Each blade of a plug-in electricity meter is gripped by a contact jaw. Heights run from the flat conductor on which the jaw stands, the rest from its M5 bolt's axis.

- Blade: 19 x 2.4 mm, entering squarely. Its end stops 33.7 up; the meter's base stops 55.7 up.
- Current: 200 A, 160 A continuous.
- Push-in force: at most 86 N a blade.
- A separate steel clip, 12 wide, presses both sides 43 up and supplies most of the 55 to 83 N on each face. It catches by bosses 3.2 across and 0.6 high.
- On the jaw's base lie a steel guide, 2 thick and 10 wide, and a square nut, 12 x 12 x 5, which must not turn. The guide's ear stands 10.3 from the axis, beside the blade's edge.
- Ribs on either side are 16.5 apart.
- Volume: 140,000 a year, used warm.

Current sets the section and the blade sets the gap. The jaw is stamped from 1.5 mm half-hard copper ETP, 20 wide, and tinned. Two leaves give 2 x 20 x 1.5 = 60 mm², or 3.3 A/mm² at 200 A. If all of it crossed the 3.3 mm catch holes, it would be 4.0.

The leaves stand 2.0 apart, 0.4 under the blade, so both touch it. They run parallel from about 37 to 49 up, where the clip presses, and the blade's end goes right past that stretch. With friction of 0.45, the blade then slides at no more than 2 x 83 x 0.45 = 75 N. Entering takes more, because the blade must first wedge the leaves apart. Where the 29° flare ends, each leaf has about 0.4 still to open and presses with some 50 N, so the push is 2 x 50 x (0.56 + 0.45) / (1 - 0.56 x 0.45) = 135 N, 49 over the limit. The leaves must therefore get a film of contact grease: with friction of 0.15, the same sum gives 78 N. These are estimates to be tested.

Above, the tips flare to a mouth of nearly 8 that guides the blade in, and end about 1.3 short of the meter.

The base is 16 wide, to fit between the ribs. Its upright legs are 13 apart inside, so the 12 mm nut can't turn.

The part in CadQuery (millimetres):

```python
"""Jaw."""

import math

import cadquery as cq

M5_CLOSE = 5.3
JAW_T, JAW_L, JAW_W, JAW_H, JAW_GAP, WAIST = 1.5, 20, 16, 54, 2, 43
CATCH_HOLE = 3.3


def symmetric(half):
    return [(-y, z) for y, z in reversed(half)] + half


LEG = (JAW_W - JAW_T) / 2
LEAF = (JAW_GAP + JAW_T) / 2
JAW_LINE = symmetric([(LEG, JAW_T / 2), (LEG, 9), (LEAF, WAIST - 6), (LEAF, WAIST + 6), (LEAF + 2.8, JAW_H)])


def parallel(line, d):
    """The line moved d to its left, with sharp corners."""
    normals = []
    for (y0, z0), (y1, z1) in zip(line, line[1:]):
        length = math.hypot(y1 - y0, z1 - z0)
        normals.append(((z0 - z1) / length, (y1 - y0) / length))
    moved = []
    for (y, z), (ay, az), (by, bz) in zip(line, normals[:1] + normals, normals + normals[-1:]):
        k = d / (1 + ay * by + az * bz)
        moved.append((y + k * (ay + by), z + k * (az + bz)))
    return moved


def at(points):
    """Filter for the edges along X through the given (y, z) points."""
    return lambda e: any(math.dist((e.Center().y, e.Center().z), p) < 0.01 for p in points)


inside = parallel(JAW_LINE, JAW_T / 2)
outside = parallel(JAW_LINE, -JAW_T / 2)

# the legs bend inwards, the waist bends outwards
inner_bends = inside[3:7] + outside[1:3] + outside[7:9]
outer_bends = outside[3:7] + inside[1:3] + inside[7:9]

# the gap is drawn as stamped, before the spring narrows it
jaw = (
    cq.Workplane("YZ")
    .polyline(inside + outside[::-1])
    .close()
    .extrude(JAW_L / 2, both=True)
)
jaw = jaw.edges("|X").filter(at(inner_bends)).fillet(JAW_T)
jaw = jaw.edges("|X").filter(at(outer_bends)).fillet(2 * JAW_T)

jaw = jaw.cut(cq.Workplane("XY").circle(M5_CLOSE / 2).extrude(JAW_T, both=True))
jaw = jaw.cut(
    cq.Workplane("XZ", origin=(0, 0, WAIST)).circle(CATCH_HOLE / 2).extrude(JAW_W, both=True)
)

result = jaw
```
